A robot's first axis has a vertical steel bar hanging from its turning part. The bar's front is milled flat, and it is to carry a small plate for the vernier marks by which the axis is read. The marks are put on later; this job is the blank.

Measure sideways from the bar's centre line and upward from the lower screw.

- Two M4 threads, both 6 mm to the right, at heights 0 and 54.
- The flat is free from 0.5 to 15 mm to the right. A lug stands to the left of that.
- It runs from -32 to +80 in height.
- It lies 150 mm out from the axis, whose zero is set with a pin gauge.

The plate carries no load but gets dust and spatter. It must come off with ordinary tools. Quantity: 300 a year.

The marks need a flat, upright strip that sits the same way each time. I use 3 mm S235, laser cut, with no bends.

The strip is 12 mm wide, from 1 to 13 mm right of the bar's centre line. That leaves 0.5 mm to the lug and 2 mm to the bar's edge, so neither can lift or catch it. It is 76 mm high, from 10 mm below the lower screw to 12 mm above the upper one.

Two 4.5 mm holes take the M4 screws. They lie 1 mm off the strip's middle because the threads do; the narrower side still has 2.7 mm of metal. The corners have a 2 mm radius. Between the screw heads there is a clear stretch of more than 40 mm for the marks.

The holes alone do not bring the strip back to the same place. They let it shift 0.25 mm either way on the screws, and 150 mm from the axis that is about 0.1° on the reading. Each time it has been off, set the axis to zero with the pin gauge, shift the strip until its marks read zero, and only then tighten the screws.

The model, in OpenSCAD:

```openscad
/*
Vernier plate. X runs to the right from the bar's centre line, and Y is the height above the robot's floor: the lower screw is at Y = 204. The face on the bar is Z = 0.
*/

$fn = 96;

CLEARANCE = 4.5;  // for an M4 screw
VERNIER_SCREWS = [[6, 204], [6, 258]];

t = 3;
low = [1, 194];
high = [13, 270];
corner_radius = 2;
eps = 0.01;

module outline() {
    translate(low)
        offset(r = corner_radius)
            offset(delta = -corner_radius)
                square(high - low);
}

difference() {
    linear_extrude(height = t)
        outline();

    for (spot = VERNIER_SCREWS)
        translate([spot[0], spot[1], -eps])
            cylinder(d = CLEARANCE, h = t + 2 * eps);
}
```
